Sliding shoes grip both edges of a 10 mm thick anodised aluminium rail under a robot, and a 2 mm rubber wiper on each end of a shoe keeps mud out. This part clamps the wiper flat, with 0.4 mm of squeeze, and must never touch the rail, which moves past at 15 mm/s with 0.25 mm of play. Taking the rail's edge at mid-thickness as datum, the shoe's end face is 28 mm high and reaches 16 mm back; its lips reach 14 mm over the rail on the loaded side and 8 mm on the other. It has two M4 threads, 9 mm back and 7 mm above and below the datum. Every year 640 are used, in water and grit.

Rubber held by two screws alone would curl away from the rail at the lips, so the plate follows the shoe's U shape and backs the wiper over both of them.

Its slot is 12 mm high for the 10 mm rail and ends 1 mm behind the rail's edge. That leaves 1 mm all round, four times the play, while the rubber alone bridges the gap. The outline is 27 mm high, half a millimetre inside the shoe's face on each side, so a slightly shifted plate doesn't stand out.

It is of 2 mm stainless steel 304. This stays flat between the screws, and needs no paint that grit would wear off. Two 4.5 mm holes give the M4 screws some play for lining up. The part is flat, so the laser finishes it in one cut, and 640 a year nest well on a sheet.

The model, in CadQuery:

```python
"""Wiper plate."""

import cadquery as cq

CLEAR = {3: 3.4, 4: 4.5, 5: 5.5, 6: 6.6, 8: 9.0, 10: 11.0, 12: 13.5}


def grid(xs, ys):
    return [(x, y) for x in xs for y in ys]


RAIL_T = 10
GIB_HEIGHT = 28
GIB_BACK = 16
GIB_LIPS = (14, 8)
LINER_T = 2
GIB_SCREW_BACK = (GIB_BACK + LINER_T) / 2
WIPER_PLATE_T = 2
WIPER_SCREWS = grid((-7, 7), [-GIB_SCREW_BACK])


def jaw_section(back, height, gap, plane="XY"):
    """A U round the rail's edge, so far clear of it; it opens toward +Y, and the long lip on +X takes the load."""
    (long, short), half = GIB_LIPS, RAIL_T / 2 + gap
    return cq.Workplane(plane).polyline([(-height / 2, -back), (height / 2, -back), (height / 2, long), (half, long), (half, -gap), (-half, -gap), (-half, short), (-height / 2, short)]).close()


gap = 1
thickness = WIPER_PLATE_T

piece = jaw_section(GIB_BACK, GIB_HEIGHT - 1, gap).extrude(thickness)
screw_holes = cq.Workplane("XY").pushPoints(WIPER_SCREWS).circle(CLEAR[4] / 2).extrude(thickness)

result = piece.cut(screw_holes)
```
